Three soft-jacketed cables, each 3.2 mm in diameter, run from a fixed base to a moving platform. Each is a silicone sleeve that holds one or two slippery leads of 1.5 mm. They pass over the platform's edge side by side. A pull on them must end at the platform and not reach the plugs beyond.

Requirements:
- The platform is aluminium, 4.76 mm thick. The edge has a flat 27 mm long and can be tapped.
- The cables lie across that edge, 3.3 mm from centre to centre, and must not be nicked or crushed.
- The platform's own mass is felt by the operator's hand, so every gram counts.
- The cables must come free for service without unplugging their far ends.
- The part is visible and should match white covers.
- Yearly need: 40.

A small bridge over all three cables does most of this with one part, and a cable tie against it stops a pull. It is 22 mm long, 6 mm wide and 5 mm high, and fits on the 27 mm flat. Its channel is 10 mm wide for cables that take up 9.8 mm. At 3 mm deep it squeezes each 3.2 mm jacket by 0.2 mm, which doesn't crush it but hardly grips it. When the bridge seats on the metal, the squeeze is set, however hard the screws are tightened.

The bridge alone would let a pull past. Silicone of about 3.6 MPa, squeezed by 6%, presses with some 0.2 N per mm, or 0.8 N over the 3.8 mm that stay flat once the platform's edges are rounded. With friction of 0.5 on both faces, each cable slips at about 0.8 N, and the leads can slide inside their sleeves. Printing to ±0.2 mm can take away even that squeeze. A white 2.5 mm cable tie therefore goes round all three cables, against the bridge on the plugs' side, with its head on top, drawn up just until the leads no longer slide. With 10 N left in the band, its two runs press the row together with 20 N. At a friction of 0.2 on the slippery leads, each cable then holds up to about 2 × 0.2 × 20 = 8 N. The bundle is too thick for the 3 mm channel, and the tie stays on when the bridge comes off. It adds some 0.2 g.

The cables flex at the channel's mouths, where a square edge could nick the silicone, so the mouths have a radius of 0.5 mm. The platform's two edges under the cables are still square, and of metal: they need the same radius before any cable is laid over them. It is asked of the platform's designer, for every flat that takes a bridge.

Two M2 screws stand 17 mm apart, outside the channel. Taking them out frees the cables sideways, with their plugs still on. Above the channel 2 mm of material remains, and 1.5 mm at its rounded mouths.

PA12 is light and soft against the jackets. At 40 a year it is printed from powder, without a mould, and painted white.

CAD program (FreeCAD, mm):

```python
"""Lead clamp. The cables run along x"""

import FreeCAD as App
import Part
from FreeCAD import Vector

LEAD_CLAMP = (6, 22, 5)
LEAD_CLAMP_WAY = (10, 3)
LEAD_CLAMP_SCREWS = (-8.5, 8.5)
LEAD_CLAMP_MOUTH = 0.5  # radius, so that the soft sleeves aren't nicked where they flex
CLEARANCE = {2: 2.4, 2.5: 2.9, 3: 3.4, 4: 4.5, 5: 5.5, 6: 6.6, 8: 9, 10: 11}

(length, width, height), (way, clear) = LEAD_CLAMP, LEAD_CLAMP_WAY
clamp = Part.makeBox(length, width, height, Vector(-length / 2, -width / 2, 0))
clamp = clamp.makeFillet(2, [e for e in clamp.Edges if e.BoundBox.ZLength > height / 2])
clamp = clamp.cut(Part.makeBox(2 * length, way, clear, Vector(-length, -way / 2, 0)))
mouths = [
    e for e in clamp.Edges
    if abs(e.CenterOfMass.x) > length / 2 - 0.01
    and abs(e.CenterOfMass.y) < way / 2 + 0.01
    and e.CenterOfMass.z < clear + 0.01
]
clamp = clamp.makeFillet(LEAD_CLAMP_MOUTH, mouths)
for y in LEAD_CLAMP_SCREWS:
    clamp = clamp.cut(Part.makeCylinder(CLEARANCE[2] / 2, height, Vector(0, y, 0)))

result = clamp
Part.show(result)
```
